Drawers in a wooden cabinet hang on strips fixed to the case walls. Design the strip on a drawer's left. Depths count from the case front.

- The wall is solid wood with upright grain, so its depth changes by about 1 % over the year.
- It has a seat 18.2 mm high and 1.3 mm deep, from 11 to 255 mm, with 4 mm corner radii. Pilot holes of 2.5 mm for 3.5 mm screws lie on its centreline at 42 and 207 mm.
- The drawer's side runs 1.5 mm off the wall. Its groove is 18.8 mm high and 5 mm deep.
- When shut, the drawer front's back face lies at 12 mm and must stop against the strip.
- Fully out, a loaded drawer presses down with 55 N near the strip's front end and up with 20 N further back.
- Users put drawers back in by hand, often off centre.
- 2,400 a year.

The strip is a sliding bearing, so it is beech, routed from strip stock and waxed. At 18 mm wide it has 0.8 mm of play in the groove. At 7 mm thick it stands 5.7 mm out of its seat and stays 0.8 mm off the groove's floor, so the flanks carry the drawer.

It is 240 mm long and starts at 12 mm, where its nose stops the drawer front. Corners of 4 mm radius match the seat. A 1.5 mm bevel across the nose's exposed edge steers in a drawer that arrives off centre.

The wall moves along the strip's length: 1 % of the 165 mm between the screws is 1.7 mm. The front screw therefore sits in a plain countersunk hole and fixes the nose, while the rear one sits in a countersunk slot with 2 mm of movement each way. Both heads lie flush with the strip's exposed face.

CAD program (OpenSCAD, mm):

```openscad
// Left runner. Its nose is at x = 0, 12 mm behind the case front; its exposed face is at z = 0.

$fn = 96;

CLEAR = [[3, 3.3], [3.5, 3.8], [4, 4.3]];
HEAD = [[3, 6], [3.5, 7]];
RUNNER_L = 240;
RUNNER_W = 18;
RUNNER_T = 7;
RUNNER_R = 4;
SLOT = 4;
LEAD_IN = 1.5; // a bevel on the runner's nose steers a drawer in from the side
RUNNER_SCREWS = [[-1, [30, 195]], [1, [45, 210]]]; // -1 is left, 1 is right; staggered, as a wall between two drawers takes screws from both faces

hand = -1;

screws = [for (s = RUNNER_SCREWS) if (s[0] == hand) s[1]][0];
fixed = screws[0];
sliding = screws[1];

clear_d = lookup(3.5, CLEAR);
head_d = lookup(3.5, HEAD);
sink = 2; // depth of the countersink cutter, which ends inside the clearance hole
eps = 0.01;

module bevel() {
    rotate([90, 0, 0])
        linear_extrude(2 * RUNNER_W, center = true)
            polygon([
                [-eps, eps],
                [-eps, -LEAD_IN - eps],
                [LEAD_IN + eps, eps]
            ]);
}

module strip() {
    translate([0, -RUNNER_W / 2, -RUNNER_T])
        linear_extrude(RUNNER_T)
            offset(r = RUNNER_R)
                offset(delta = -RUNNER_R)
                    square([RUNNER_L, RUNNER_W]);
}

module clearance() {
    translate([0, 0, -RUNNER_T - eps])
        cylinder(h = RUNNER_T + 2 * eps, d = clear_d);
}

module countersink() {
    translate([0, 0, -sink])
        cylinder(h = sink + eps, r1 = head_d / 2 - sink, r2 = head_d / 2 + eps);
}

// Stretches a cutter along x
module slot() {
    hull()
        for (x = [-SLOT / 2, SLOT / 2])
            translate([x, 0, 0])
                children();
}

difference() {
    strip();
    bevel();
    translate([fixed, 0, 0]) {
        countersink();
        clearance();
    }
    translate([sliding, 0, 0]) {
        slot() countersink();
        slot() clearance();
    }
}
```
